This panel closes the back of an instrument cabinet and holds its connectors. Dimensions are in mm, y from the cabinet's middle towards the sample bed and z up from the deck.

Up to z = 304 it stands between two steel walls whose inner faces are 138 apart, on a floor 2 thick with a 2 inside bend radius. The wall at +y is permanent. The one at -y comes off for service; its M4 screws are 12.5 from the back, at z 31, 143 and 255. Above that, a removable cover of the same inside width comes down over the panel. Its underside is at z = 387, with 2 inside radii.

Snap-in units, made for 2 mm panels, need these openings (width x height):
- mains inlet 27.5 x 31 at (-23, 59), plugged in with 30 N
- switch 19.2 x 12.9 at (25, 59)
- serial 11 x 20 at (10, 235)
- terminals 10 x 38 at (-40, 235) and 10 x 48 at (-40, 179)

Cool air enters low in the side wall and must leave here. Fingers must stay out. 300 a year.

The connectors ask for a 2 mm panel and the permanent wall is steel, so I use 2 mm DC01. It is laser-cut with all its openings, folded, welded to that wall and powder-coated with it.

Each side has a 22 mm flange folded forward. One is welded to the fixed wall. The other carries three pressed-in M4 nuts, so the service wall can be unscrewed from outside. The flanges start at z = 5, 1 mm above the end of the floor's bend.

Above the flanges the panel is flat and 137.4 mm wide. That leaves 0.3 mm a side for paint inside the cover, and 0.6 mm under its top. The upper corners have a 2 mm radius to follow the cover's bends.

Warm air rises, so the outlet is near the top: twelve upright slots, 60 x 3 mm, centred at z = 330. Together they open about 21 cm². At 3 mm wide they keep fingers out, and 5 mm of metal remains between them.

The model, in FreeCAD:

```python
"""Rear panel."""

import math
import FreeCAD as App
import Part
from FreeCAD import Vector

X, Y = Vector(1, 0, 0), Vector(0, 1, 0)
BOTH = (-1, 1)
CLINCH_HOLE = 5.4  # self-clinching nut M4
SHEET, SEAM_GAP, COAT_GAP = 2, 0.6, 0.3
CAB_W = 142
CAB_H = 389
SEAM = 304
INSIDE = CAB_W / 2 - SHEET
INLET, SWITCH, SERIAL, INPUTS, OUTPUTS = (-23, 59), (25, 59), (10, 235), (-40, 235), (-40, 179)  # y, z
SIDE_SCREWS = [(12.5, 31 + 112 * k) for k in range(3)]  # x, z


def block(x, y, z):
    """Each size is (from, to)."""
    return Part.makeBox(x[1] - x[0], y[1] - y[0], z[1] - z[0], Vector(x[0], y[0], z[0]))


def flange(corner, out, up, width, leg, t=SHEET):
    """A right-angled bend of inside radius t and its leg; corner is the middle of the outer mould line."""
    along = out.cross(up)
    start = corner - along * (width / 2)
    c = math.sqrt(0.5)

    def point(a, b):
        return start + out * a + up * b

    edges = [
        Part.Arc(point(-2 * t, 0), point(-2 * t + 2 * t * c, 2 * t - 2 * t * c), point(0, 2 * t)).toShape(),
        Part.makeLine(point(0, 2 * t), point(0, leg)),
        Part.makeLine(point(0, leg), point(-t, leg)),
        Part.makeLine(point(-t, leg), point(-t, 2 * t)),
        Part.Arc(point(-t, 2 * t), point(-2 * t + t * c, 2 * t - t * c), point(-2 * t, t)).toShape(),
        Part.makeLine(point(-2 * t, t), point(-2 * t, 0)),
    ]
    return Part.Face(Part.Wire(edges)).extrude(along * width)


def slot(y, z, length, width):
    """An upright slot through the sheet, centred on y and z."""
    r = width / 2
    low, high = z - length / 2 + r, z + length / 2 - r
    edges = [
        Part.makeLine(Vector(0, y + r, low), Vector(0, y + r, high)),
        Part.Arc(Vector(0, y + r, high), Vector(0, y, high + r), Vector(0, y - r, high)).toShape(),
        Part.makeLine(Vector(0, y - r, high), Vector(0, y - r, low)),
        Part.Arc(Vector(0, y - r, low), Vector(0, y, low - r), Vector(0, y + r, low)).toShape(),
    ]
    return Part.Face(Part.Wire(edges)).extrude(Vector(SHEET, 0, 0))


PANEL_CUTS = {"inlet": (27.5, 31), "switch": (19.2, 12.9), "serial": (11, 20), "inputs": (10, 38), "outputs": (10, 48)}

half = INSIDE - 2 * SHEET
lower = block((0, SHEET), (-half, half), (SHEET, SEAM + SHEET))

half, top = INSIDE - COAT_GAP, CAB_H - SHEET - SEAM_GAP
upper = block((0, SHEET), (-half, half), (SEAM + SHEET, top))
corners = [e for e in upper.Edges
           if e.CenterOfMass.z > top - 0.01 and abs(e.CenterOfMass.y) > half - 0.01]
upper = upper.makeFillet(SHEET, corners)

flanges = [flange(Vector(0, s * INSIDE, SEAM / 2 + SHEET), Y * s, X, SEAM - 6, 22) for s in BOTH]
panel = lower.multiFuse([upper] + flanges).removeSplitter()

cuts = [Part.makeCylinder(CLINCH_HOLE / 2, SHEET, Vector(x, -INSIDE, z), Y) for x, z in SIDE_SCREWS]
for (y, z), (w, h) in zip((INLET, SWITCH, SERIAL, INPUTS, OUTPUTS), PANEL_CUTS.values()):
    cuts.append(block((0, SHEET), (y - w / 2, y + w / 2), (z - h / 2, z + h / 2)))
# warm air leaves here
cuts += [slot((i - 5.5) * 8, 330, 60, 3) for i in range(12)]

result = panel.cut(cuts).removeSplitter()
Part.show(result)
```
